- Seals the piston of a 25 µL pipette, so that each stroke moves air and none leaks past.
- Bore: Ø2.82, reamed smooth, greased at each service.
- Motion: 4 mm for each dose, hundreds of times a shift, and 14.5 mm when the tip is shed.
- Piston end: Ø2.6 stem with a flat shoulder. Below the shoulder is a Ø1.3 neck 1 mm long, then a Ø1.8 barb 0.3 mm long that tapers to Ø0.9 at 2 mm.
- Drag should stay low, since the thumb feels it; a spring of about 3 N lifts the piston.
- Fitted and replaced by hand, without glue.
- Rinsing water, sample vapour, and steam at 121 °C.
- 20,000 a year.

Air has two ways past a seal: outside it and through its middle. A closed cap shuts the second, so the fit on the barb only has to hold, not seal. The pocket is 0.04 mm smaller in radius than the piston's end and stretches over the barb by nearly half, which rubber takes easily.

EPDM suits steam and water. It swells in mineral grease, so the service grease must be silicone.

Outside, a lip 0.12 mm larger in radius than the bore does the sealing. Solid rubber squeezed that far would drag, so a conical hollow runs 1.7 mm up from the end and the lip bends inwards instead. The rest of the cap is Ø2.6, clear of the wall, and the whole is 5 mm long.

It is pressed in a mould that parts on the end face, Ø2.76 and so smaller than the bore. The lip lies whole in one cavity, no flash line crosses it, and the cap strips out.

The part in build123d (millimetres):

```python
"""Piston seal."""

from build123d import *

BORE_D = 2.82
SEAL_H = 5
SEAL_NECK_R = 0.65
STEM_R = 1.3
LIP_R = BORE_D / 2 + 0.12  # the seal's lip, before the bore bends it in


def profile(*points, rounds=()):
    """A half section (radius, height) to revolve; rounds are (index of a point, radius)."""
    with BuildSketch(Plane.XZ) as section:
        Polygon(*points, align=None)
        for k, radius in rounds:
            fillet(section.vertices().sort_by_distance((*points[k], 0))[0], radius)
    return section.sketch


def seal_barb(top, grip=0.0):
    """The half section of the piston's end, from its shoulder down."""
    r = SEAL_NECK_R - grip
    return (r, top), (r, top - 1), (r + 0.25, top - 1), (r + 0.25, top - 1.3), (r - 0.2, top - 2 + grip), (0, top - 2 + grip)


with BuildPart() as seal:
    revolve(profile((0, 1.7), (0.3, 1.7), (1.05, 0), (1.38, 0), (LIP_R, 0.15), (LIP_R, 0.4), (STEM_R, 0.9), (STEM_R, SEAL_H), *seal_barb(SEAL_H, 0.04)), Axis.Z)

result = seal.part
```
